This post stands loose inside a bowed instrument, wedged between a plate on the back and the underside of the arched top, and passes the load of the bridge's treble foot to the back. That load is at most 125 N, steady, with the vibration of the strings on top. On the post's axis, 19.5 mm to the treble of the centre line, the plate's flat face and the top's underside are about 57 mm apart. The top falls about 5 degrees toward the treble side there and is nearly level lengthwise. The repairer must be able to shift or replace the post without opening the body, and we fit 12 a year.

Strength hardly matters. A 6.5 mm round has 33 mm² of section, so 125 N makes 3.8 MPa, and at 57 mm long it is far from buckling. What matters is low weight, stiffness along the axis and a full bearing at both ends. Spruce dowel with the grain along it gives the first two.

The lower end is cut square for the flat plate. The upper end is sawn in one cut to the top's slope in both directions. A square end would touch the soft top on one edge only and dent it.

There is no glue, shoulder or pin. The post is held by its length alone, so it can be tapped to a better place or exchanged for a slightly longer one.

CAD program (CadQuery, mm):

```python
"""Soundpost."""

import cadquery as cq

BODY_H = 56
TOP_T = 3
BACK_T = 2.5
ARCH = [(5, 20, 0.2), (16, 37, 2.3), (30, 62, 4.6), (50, 83, 6.9), (78, 90, 9), (110, 83.5, 10.6), (145, 71, 11.8),
        (178, 66, 12.3), (210, 73, 12.4), (245, 92, 12.1), (280, 108, 11.3), (318, 115, 9.8), (350, 107, 7.7),
        (375, 89, 5.2), (392, 63, 2.7), (403, 32, 0.2)]  # x, half width, rise
ARCH_FOOT = BODY_H - 0.4
PLATE_T = 5
POST_D, POST_BEHIND = 6.5, 5.5
BRIDGE_X = 213
FOOT_Y = 19.5
POST_X = BRIDGE_X + POST_BEHIND + POST_D / 2


def arch(drop=0):
    """The swell of the top; dropped by the top's thickness it is the hollow inside."""
    sections = []
    for x, half, rise in ARCH:
        poles = [cq.Vector(x, half * y, ARCH_FOOT - drop + rise * z)
                 for y, z in ((-1, 0), (-0.65, 0.4), (-0.4, 1.4), (0.4, 1.4), (0.65, 0.4), (1, 0))]
        sections.append(cq.Wire.assembleEdges([cq.Edge.makeBezier(poles), cq.Edge.makeLine(poles[-1], poles[0])]))
    return cq.Solid.makeLoft(sections)


top = arch()


def arch_z(x, y):
    line = cq.Edge.makeLine(cq.Vector(x, y, 0), cq.Vector(x, y, 2 * BODY_H))
    return max(vertex.Z for vertex in line.intersect(top).Vertices())


def post_end():
    """The post's length, and the slopes of the top above it along and across the body."""
    return (arch_z(POST_X, FOOT_Y) - TOP_T - BACK_T - PLATE_T,
            *((arch_z(POST_X + x, FOOT_Y + y) - arch_z(POST_X - x, FOOT_Y - y)) / 2 for x, y in ((1, 0), (0, 1))))


length, slope_x, slope_y = post_end()
above = (
    cq.Workplane(cq.Plane(origin=(0, 0, length), normal=(-slope_x, -slope_y, 1)))
    .rect(4 * POST_D, 4 * POST_D)
    .extrude(2 * POST_D)
)
post = cq.Workplane("XY").circle(POST_D / 2).extrude(length + POST_D).cut(above)

result = post
```
